- Floor, sides and inner end of a slide-in mains supply; 40,000 a year.
- Datum: lower left corner of its outer face; x right, y into the bay, z up; mm.
- Bay: 51.6 wide, 38.6 high. A stop meets the nose at y = 166, up to x = 3.7 and z = 24.5. A fixed key, y = 126 to 138, z = 10.6 to 11.4, reaches x = 3.2.
- Circuit board: underside z = 5, screws at x = 8.5 and 42.5, y = 33 and 158. Its card, 26 x 1.6, leaves through the end at x = 25.5.
- Fan on the end wall: 25 frame, hub 13, centre (25.5, 23), screws at (15.5, 13) and (35.5, 33).
- Latch on the left side, z = 28.5: 2.5 rivets at y = 50 and 57; its 5 wide barb comes out at y = 7 to 16.8.
- Cover screws, M3 with a countersunk head of 5, not the standard 5.5: both sides y = 108 and 155, z = 32.5; right side (22, 16.9); floor (9, 7).
- Earth stud M3 at (19.5, 10).
- 60 N push or pull.

The shell must carry earth and stand 60 N, so it is 1 mm galvanised steel, folded in a progressive die to 51 x 38 x 166 mm. That leaves 0.3 mm of play at each side of the bay.

At the nose both side walls turn in by 5 mm. The rounded corners lead the supply in, and the left return meets the stop. A 3.5 mm slit in the left wall, open at the nose, lets the key pass; the right wall has none, so an inverted supply is blocked.

The end wall has a ring of slots over the fan's blades, with 1.6 mm webs and solid lands round the screws. Seams of 0.2 mm and a 1 mm gap round the card limit the air that leaks back. The corner below the left return stays open, about 4 x 13 mm, and so does the key's slit, about 3.5 x 40 mm; both leak some.

The latch's seat is pressed 0.8 mm inward, so that rivet heads up to that height stay inside the sliding face. The screws from outside are countersunk for the same reason. Their heads must be the 5 mm kind: a standard M3 head, 5.5 mm wide and 1.65 mm deep, would stand up to 0.65 mm proud and jam in the 0.3 mm of play.

CAD program (CadQuery, mm):

```python
"""Supply base. Floor, sides and end wall of a supply module"""

from math import radians, tan
import cadquery as cq

SEAM = 0.2  # gap where two walls meet
M3 = 3
M3_HEAD = 5
M3_SUNK_HOLE = 3.6
CLINCH_HOLE = 4.2
PAD_R = 0.8
STOP_W = 5
BAY_KEY_Y = (126, 138)
BAY_KEY_Z = 11
KEY_SLOT = 3.5
PSU_W, PSU_H = 51, 38
PSU_L = 166
SHELL_T = 1.0
SHELL_R = 0.8
COVER_SCREW_Y, COVER_SCREW_Z, FOOT_SCREW = (108, 155), 32.5, (9, 7)
RETURN_SCREW_Y = 22
INLET_AT = (36.5, 16.9)
LATCH_Z = 28.5
CAP_W = 3.6
LEAF_T = 0.8
LEAF_X = SHELL_T + CAP_W / 2
LEAF_PAD_H, LEAF_RIVET_Y, LEAF_RIVET = 0.8, (50, 57), 2.5
BARB_W = 5
BARB_TIP_Y = 7
BARB_OUT = 2
BARB_FLAT = 2.2
BARB_ANGLE = 30
BARB_X = LEAF_T / 2 - BARB_OUT
BARB_ROOT_Y = BARB_TIP_Y + BARB_FLAT + (LEAF_X - BARB_X) / tan(radians(BARB_ANGLE))
EARTH_AT = (19.5, 10)
PSU_FAN = 25
PSU_FAN_HOLES = 20
PSU_FAN_HUB = 13
PSU_FAN_Z = 23
GUARD_WEB, GUARD_LAND, CARD_GAP = 1.6, 4, 1  # webs of the fan's inlet, metal round its screws, room round the card
PCB = 1.6
SUPPLY_STANDOFF = 5
SUPPLY_HOLES = [(x, y) for x in (8.5, 42.5) for y in (33, 158)]
CARD_W = 26
X, Y, Z = cq.Vector(1, 0, 0), cq.Vector(0, 1, 0), cq.Vector(0, 0, 1)


def about(middle, size):
    return middle - size / 2, middle + size / 2


def rounded(length, width, radius):
    return cq.Sketch().rect(length, width).vertices().fillet(radius)


def window(us, vs, radius=0.5):
    """A rounded rectangle between two values on each axis of the sketch."""
    middle = cq.Location(cq.Vector(sum(us) / 2, sum(vs) / 2, 0))
    return rounded(abs(us[1] - us[0]), abs(vs[1] - vs[0]), radius).moved(middle)


def emboss(body, plane, length, width, height, t):
    """A pad with walls at 45 degrees, pressed up from the face that the plane lies on."""
    foot = rounded(length + 2 * height, width + 2 * height, PAD_R + height)
    pad = cq.Workplane(plane).placeSketch(foot).extrude(height, taper=45)
    hollow = cq.Workplane(plane).workplane(offset=-t).placeSketch(foot).extrude(height, taper=45)
    return body.union(pad).cut(hollow)


def countersink(body, at, way, head, hole, angle=90):
    face = cq.Workplane(cq.Plane(origin=at, normal=way))
    return body.copyWorkplane(face).pushPoints([(0, 0)]).cskHole(hole, head, angle, depth=SHELL_T)


COVER_SCREWS = [*[((x, y, COVER_SCREW_Z), way) for x, way in ((0, -X), (PSU_W, X)) for y in COVER_SCREW_Y],
                ((PSU_W, RETURN_SCREW_Y, INLET_AT[1]), X), ((*FOOT_SCREW, 0), -Z)]
PSU_FAN_SCREWS = [((PSU_W / 2 + i * PSU_FAN_HOLES / 2, PSU_L, PSU_FAN_Z + i * PSU_FAN_HOLES / 2), Y) for i in (-1, 1)]
LEAF_PAD = cq.Plane(origin=(SHELL_T, sum(LEAF_RIVET_Y) / 2, LATCH_Z), xDir=Y, normal=X), 15, 7, LEAF_PAD_H

bend = SHELL_T + SHELL_R
card_z = SUPPLY_STANDOFF + PCB / 2

# floor and side walls
inside = (
    cq.Workplane("XY")
    .box(PSU_W - 2 * SHELL_T, PSU_L, PSU_H, centered=False)
    .edges("|Y and <Z")
    .fillet(SHELL_R)
    .translate((SHELL_T, 0, SHELL_T))
)
base = (
    cq.Workplane("XY")
    .box(PSU_W, PSU_L - bend, PSU_H, centered=False)
    .edges("|Y and <Z")
    .fillet(bend)
    .cut(inside)
)

# floor and end wall
end_x = about(PSU_W / 2, PSU_W - 2 * (STOP_W + SEAM))
end_wall = (
    cq.Workplane("YZ", origin=(end_x[0], 0, 0))
    .moveTo(0, 0)
    .lineTo(PSU_L - bend, 0)
    .tangentArcPoint((PSU_L, bend), relative=False)
    .lineTo(PSU_L, PSU_H - SHELL_T)
    .lineTo(PSU_L - SHELL_T, PSU_H - SHELL_T)
    .lineTo(PSU_L - SHELL_T, bend)
    .tangentArcPoint((PSU_L - bend, SHELL_T), relative=False)
    .lineTo(0, SHELL_T)
    .close()
    .extrude(end_x[1] - end_x[0])
)
base = base.union(end_wall)

# both side walls turn in at the nose, which leads it into the bay; the left one meets the end stop, and is slit for the bay's key
for x, way, low in ((0, 1, BAY_KEY_Z + KEY_SLOT / 2 + 1), (PSU_W, -1, bend + 1)):
    nose = (
        cq.Workplane("XY", origin=(0, 0, low))
        .moveTo(x, PSU_L - bend - 1)
        .lineTo(x, PSU_L - bend)
        .tangentArcPoint((x + way * bend, PSU_L), relative=False)
        .lineTo(x + way * STOP_W, PSU_L)
        .lineTo(x + way * STOP_W, PSU_L - SHELL_T)
        .lineTo(x + way * bend, PSU_L - SHELL_T)
        .tangentArcPoint((x + way * SHELL_T, PSU_L - bend), relative=False)
        .lineTo(x + way * SHELL_T, PSU_L - bend - 1)
        .close()
        .extrude(PSU_H - SHELL_T - SEAM - low)
    )
    base = base.union(nose)
key_slot = window((BAY_KEY_Y[0] - 2, PSU_L + 2), about(BAY_KEY_Z, KEY_SLOT), 1)
base = base.cut(cq.Workplane("YZ").placeSketch(key_slot).extrude(SHELL_T))

# end wall: a ring of slots over the fan's blades; its seams and the card's slot are close, so that the air goes on through the supply
fan = cq.Plane(origin=(PSU_W / 2, PSU_L, PSU_FAN_Z), xDir=(1, 0, 1), normal=(0, -1, 0))  # x runs through the screws
screw_r = PSU_FAN_HOLES / 2 * 2 ** 0.5
openings = (
    cq.Workplane(fan)
    .circle(PSU_FAN / 2 - 1)
    .circle(PSU_FAN_HUB / 2)
    .extrude(SHELL_T)
    .cut(cq.Workplane(fan).rect(PSU_FAN, GUARD_WEB).extrude(SHELL_T))
    .cut(cq.Workplane(fan).rect(GUARD_WEB, PSU_FAN).extrude(SHELL_T))
    .cut(cq.Workplane(fan).pushPoints([(-screw_r, 0), (screw_r, 0)]).circle(GUARD_LAND).extrude(SHELL_T))
    .edges("|Y")
    .fillet(0.5)
)
card_slot = window(about(PSU_W / 2, CARD_W + 2 * CARD_GAP), about(card_z, PCB + 2 * CARD_GAP))
base = base.cut(openings).cut(cq.Workplane("XZ", origin=(0, PSU_L, 0)).placeSketch(card_slot).extrude(SHELL_T))

# left wall: the latch's pad, rivet holes and the opening for its barb
base = emboss(base, *LEAF_PAD, SHELL_T)
barb_opening = window((BARB_TIP_Y - 2.5, BARB_ROOT_Y), about(LATCH_Z, BARB_W + 2))
base = base.cut(cq.Workplane("YZ").placeSketch(barb_opening).extrude(SHELL_T + LEAF_PAD_H))
base = base.cut(
    cq.Workplane("YZ")
    .pushPoints([(y, LATCH_Z) for y in LEAF_RIVET_Y])
    .circle(LEAF_RIVET / 2 + 0.05)
    .extrude(SHELL_T + LEAF_PAD_H)
)

base = base.cut(cq.Workplane("XY").pushPoints(SUPPLY_HOLES).circle(CLINCH_HOLE / 2).extrude(SHELL_T))
base = base.cut(cq.Workplane("XY").pushPoints([EARTH_AT]).circle(M3 / 2).extrude(SHELL_T))
for at, way in COVER_SCREWS + PSU_FAN_SCREWS:
    base = countersink(base, at, way, M3_HEAD, M3_SUNK_HOLE)

result = base
```
